This rod links an air piston to a spring seat, and a cam and a rocking stem work inside it. Measure from its lower end.

- Piston: a 40 mm socket; one M8 screw passes up through piston and rod into the cam, whose underside is 5 up. A 4 mm key pin, 12 off the axis, lines up all three.
- Bush and air seals: 40 mm diameter, 73 mm stroke.
- Spring seat: 38 mm bore, 7 thick, underside 130 up, held by a set screw.
- Cam: 34.9 mm diameter.
- Stem tail: 26 mm diameter, swinging up to 4.3 mm off centre inside the rod.

Air at 0.6 MPa drives it with 1.7 kN. At the end of the stroke the cam adds a side load of 3.8 kN, level with the bush. The valve runs 750,000 cycles between overhauls. We need 300 a year.

The stem's tail sets the bore: 13 + 4.3 = 17.3 mm from the axis, so 35 mm is the smallest sensible size, and it also centres the cam. With 40 mm outside, the wall is 2.5 mm.

I turn the rod from C45, grind it and hard chrome it for the bush and seals. It is 136 mm long. The bore is 131 mm deep. A 25 mm boring bar, about the thickest that leaves room for chips, stands out 131 / 25 = 5.2 times its own diameter. An ordinary steel bar chatters beyond about four, so I use a carbide one, which is good for about six.

The 5 mm floor has a 9 mm hole for the M8 screw and a 4 mm hole for the key pin. The screw clamps this floor between piston and cam, so the rod needs no thread of its own.

At 130 mm the outside steps down to 38 mm, which gives the spring seat a shoulder to sit on. The lower end tapers over 3 mm to enter the seals without cutting them.

The model, in build123d:

```python
"""Piston rod."""

from build123d import *

CLEAR = {3: 3.4, 4: 4.5, 5: 5.5, 6: 6.6, 8: 9}
PLAY = 0.04  # off the shaft of a slip fit
SEAT_Z = 231
SEAT_BORE = 38
CEILING_Z = 122.5
ROD_D = 40
BUMPER_T = 3
BUMPER_SUNK = 2.5
BUSH_Z = CEILING_Z + BUMPER_SUNK
PISTON_H = 36
HEAD_ROOM = (18, 10)
WEB_T = 5
KEY_PIN_D = 4
KEY_PIN_Y = 12
PISTON_Z = BUSH_Z - BUMPER_T - PISTON_H
ROD_Z = PISTON_Z + HEAD_ROOM[1] + WEB_T
ROD_L, ROD_BORE, ROD_FLOOR = 136, 35, 5
ROD_OUTLINE = [(ROD_D / 2 - 1, 0), (ROD_D / 2 - PLAY, 3), (ROD_D / 2 - PLAY, SEAT_Z - ROD_Z - 1), (ROD_D / 2 - 0.3, SEAT_Z - ROD_Z),
               (SEAT_BORE / 2 - PLAY, SEAT_Z - ROD_Z), (SEAT_BORE / 2 - PLAY, ROD_L - 1), (SEAT_BORE / 2 - 0.4, ROD_L)]


def half(points):
    """A half section (radius, height), to be revolved about z."""
    with BuildSketch(Plane.XZ, mode=Mode.PRIVATE) as section:
        Polygon(*points, align=None)
    return section.sketch


def rod(d, z0, z1, mode=Mode.ADD):
    with Locations((0, 0, (z0 + z1) / 2)):
        Cylinder(d / 2, abs(z1 - z0), mode=mode)


with BuildPart() as tube:
    revolve(half([(0, 0), *ROD_OUTLINE, (0, ROD_L)]), Axis.Z)
    rod(ROD_BORE, ROD_FLOOR, ROD_L, Mode.SUBTRACT)
    Hole(CLEAR[8] / 2)
    with Locations((0, KEY_PIN_Y)):
        Hole(KEY_PIN_D / 2)

result = tube.part
```
